The handrail of our glass lifter doubles as a vacuum line at -80 kPa, and it has two open ends beside the control box. Design what closes them.

The rail is mild steel tube, 22 mm outside with a 2 mm wall, cut square. The closure must be airtight for the life of the lifter, since a leak here weakens the grip on the glass. Air pressure pushes it inward with only about 20 N. Glaziers' hands run off the rail at this point, so it must not catch a glove. Rail and closure are coated together afterwards. 600 a year.

Airtight for life points to a weld, so the plug is S235 like the rail, turned from solid bar with no hole through it.

A 17.8 mm spigot, 10 mm long, enters the 18 mm bore. The 0.2 mm of play lets it slip in by hand, and the length keeps it straight while it is welded. A 0.5 mm chamfer starts it.

The head is 22 mm across, flush with the rail, and 4 mm thick. Its shoulder stops against the cut end and takes the 20 N of air pressure, so the weld only has to seal. The head's outer edge has a 2 mm chamfer, which leaves nothing for a glove to catch on.

CAD program (FreeCAD, mm):

```python
"""Rail plug."""

import FreeCAD as App
import Part
from FreeCAD import Vector

CHAMFER = 0.5
RAIL = 22
PLUG_HEAD = 4
PLUG_SPIGOT = 10
PLUG_D = 17.8


def half_section(*corners):
    """Half the section of a round piece, from corners (r, z), or (r, z, chamfer)."""
    points = []
    for k, corner in enumerate(corners):
        here = Vector(corner[0], 0, corner[1])
        if len(corner) == 3:
            for other in (corners[k - 1], corners[(k + 1) % len(corners)]):
                along = Vector(other[0], 0, other[1]) - here
                along.normalize()
                points.append(here + along * corner[2])
        else:
            points.append(here)
    return Part.Face(Part.makePolygon(points + [points[0]]))


plug = half_section(
    (0, -PLUG_SPIGOT),
    (PLUG_D / 2, -PLUG_SPIGOT, CHAMFER),
    (PLUG_D / 2, 0),
    (RAIL / 2, 0),
    (RAIL / 2, PLUG_HEAD, 2),
    (0, PLUG_HEAD),
).revolve(Vector(0, 0, 0), Vector(0, 0, 1), 360)

result = plug
Part.show(result)
```
